- What it does: closes the edge of a large cut-out in a cabinet door and carries a framed touch panel there, sealed against gas.
- Datum: middle of the cut-out, on the back of the 3 mm door skin; x right, z up.
- Door cut-out: 381 x 287, corners of 8.
- Panel's frame: 372 x 278, on a flat sponge gasket. Six M4 studs point backward from it at x ±177, z -110, 0 and 110, each through a 10 mm spacer that must bear on this part.
- The panel's body, 301 x 227, passes through, as do its clamps, which reach z ±121.5.
- A second gasket and a rear cover sit on the same studs.
- Carried weight: about 6 kg, plus a finger's push.
- 200 a year; painted steel door, indoors.

The gaskets need a flat land on both faces, so this is a plain ring, laser cut from 3 mm mild steel and welded behind the skin before coating.

Outside it measures 401 x 307, which laps the cut-out by 10 mm all round for the weld. The opening is 320 x 248: 2.5 mm clear of the clamps above and below, and 9.5 clear of the panel's body at the sides. That leaves strips 40.5 wide at the sides and 29.5 at top and bottom.

The six holes are 6 mm for M4 studs, so studs welded slightly out of place still enter. A 10 mm spacer still has nearly 2 mm of steel to bear on all round. The holes lie in the wide side strips, 14 mm from the opening, where the gasket has width to spare.

The model, in FreeCAD:

```python
"""Screen seat, drawn flat: x right, y up (the brief's z), z toward the operator. The back of the door skin is z = 0."""

import FreeCAD as App
import Part
from FreeCAD import Vector

WALL = 3
SEAT_LAP = 10  # seat rings behind the skin
SURROUND, SURROUND_GAP = (372, 278), 4.5
SCREEN_CLEAR, SCREEN_STUDS = (320, 248), [(s * 177, z) for s in (-1, 1) for z in (-110, 0, 110)]


def grown(size, by):
    return size[0] + 2 * by, size[1] + 2 * by


def pad(size, z0, z1, r):
    box = Part.makeBox(size[0], size[1], z1 - z0, Vector(-size[0] / 2, -size[1] / 2, z0))
    upright = [e for e in box.Edges if e.BoundBox.ZLength > (z1 - z0) / 2]
    return box.makeFillet(r, upright)


def boss(d, z0, z1, at):
    return [Part.makeCylinder(d / 2, z1 - z0, Vector(x, y, z0)) for x, y in at]


size = grown(SURROUND, SURROUND_GAP + SEAT_LAP)
t = WALL
r = 3
stud = 6

ring = pad(size, -t, 0, r)
ring = ring.cut(pad(SCREEN_CLEAR, -t, 0, 3))
ring = ring.cut(boss(stud, -t, 0, SCREEN_STUDS))

result = ring
Part.show(result)
```
